First gear of the drive that slews a robot arm; it sits on the servomotor's shaft and runs in oil. Distances are from the motor's flange, toward the shaft's end.
- Shaft: 32 mm across, 56 long, with a 10 mm key from 10 to 48 whose top is 19 from the axis.
- Mating gear: module 2.5, 99 teeth, 157.5 mm away, with its face from 36 to 58.
- Torque 70 N m at peak, in both directions, at up to 4,600 rpm.
- It is fitted to the motor first, and enters the housing with it through a 100 mm hole.
- It must not creep along the shaft.
- One in each of 1,000 robots a year.

The centre distance leaves no choice of teeth: 2 × 157.5 / 2.5 − 99 = 27. That makes the pinion 72.5 over its tips, which passes the 100 mm hole. The peak tooth force is 70 / 0.03375 = 2.1 kN, on a face 22 wide like its mate's.

At 4,600 rpm the teeth meet at 16 m/s, so I hob them in 16MnCr5, case-harden them and have the flanks honed. The bore is ground to 32.02, so that the gear runs true and still slides onto the shaft.

A hub 48 across reaches back to 7 mm from the flange, so that the keyway covers the key's full length. It is open at both ends, so it can be broached in one pull. At the keyway's corners the hub keeps 4 mm of wall. Opposite the key, an M6 set screw with 8 mm of thread stops the creep.

The part in CadQuery (millimetres):

```python
"""A1 pinion. The motor's flange is at z = 0 and its shaft points toward -z, so the brief's distances are negative here."""

import math
import cadquery as cq

KEYED = 0.02
SHAFT_D = 32
KEY = (10, 19)  # DIN 6885: width, its top from the axis
KEY_PLAY = 0.3
HUB_TOP = -7
SET_SCREW = (6, 8, -20)
A1_STAGE = (2.5, 27, 99)  # module, pinion, centre gear
BACKLASH = 0.08  # of the module: off each tooth


def polar(radius, angle):
    return radius * math.cos(math.radians(angle)), radius * math.sin(math.radians(angle))


def half_tooth(module, teeth, radius, backlash):
    """Half the angle that a 20 degree involute tooth takes at that radius."""
    pressure, pitch_r = math.radians(20), module * teeth / 2
    there = math.acos(min(pitch_r * math.cos(pressure) / radius, 1))
    return math.degrees((math.pi * module / 2 - backlash) / (2 * pitch_r) + math.tan(pressure) - pressure - math.tan(there) + there)


def gear_outline(module, teeth, z):
    """A spur gear's outline at that height, with a tooth on +x."""
    pitch_r = module * teeth / 2
    root, tip = pitch_r - 1.25 * module, pitch_r + module
    foot = max(root, pitch_r * math.cos(math.radians(20)))

    def spot(radius, side, k):
        return polar(radius, 360 * k / teeth + side * half_tooth(module, teeth, radius, BACKLASH * module))

    outline = cq.Workplane("XY", origin=(0, 0, z)).moveTo(*spot(root, -1, 0))
    for k in range(teeth):
        if k:
            outline = outline.lineTo(*spot(root, -1, k))
        outline = (
            outline.lineTo(*spot(foot, -1, k))
            .threePointArc(spot(pitch_r, -1, k), spot(tip, -1, k))
            .lineTo(*spot(tip, 1, k))
            .threePointArc(spot(pitch_r, 1, k), spot(foot, 1, k))
            .lineTo(*spot(root, 1, k))
        )
    return outline.close()


module, teeth = A1_STAGE[:2]
low, high = -58, -36
bore = SHAFT_D + KEYED
tip = module * (teeth / 2 + 1)
size, length, screw_z = SET_SCREW
hub = SHAFT_D / 2 + length

# The toothed rim, its tips chamfered at the low end
blank = (
    cq.Workplane("XZ")
    .polyline([(0, low), (tip - 1, low), (tip + 1, low + 2), (tip + 1, high), (0, high)])
    .close()
    .revolve(360, (0, 0), (0, 1))
)
rim = gear_outline(module, teeth, low).extrude(high - low).intersect(blank)

# The hub and the bore
collar = cq.Workplane("XY", origin=(0, 0, high)).circle(hub).extrude(HUB_TOP - high).faces(">Z").edges().chamfer(1)
part = (
    rim.union(collar)
    .faces(">Z")
    .workplane(origin=(0, 0, 0))
    .hole(bore)
    .edges("%CIRCLE")
    .filter(lambda e: abs(e.radius() - bore / 2) < 1e-3)
    .chamfer(0.5)
)

# The keyway
width, top = KEY
part = part.cut(
    cq.Workplane("XY", origin=(0, 0, low))
    .center((top + KEY_PLAY) / 2, 0)
    .rect(top + KEY_PLAY, width)
    .extrude(HUB_TOP - low)
)

# The set screw's thread, countersunk, through the hub's wall opposite the key
screw_plane = cq.Plane(origin=(-hub, 0, screw_z), xDir=(0, -1, 0), normal=(-1, 0, 0))
result = part.copyWorkplane(cq.Workplane(screw_plane)).cskHole(size, size + 0.6, 90, depth=length + 2)
```
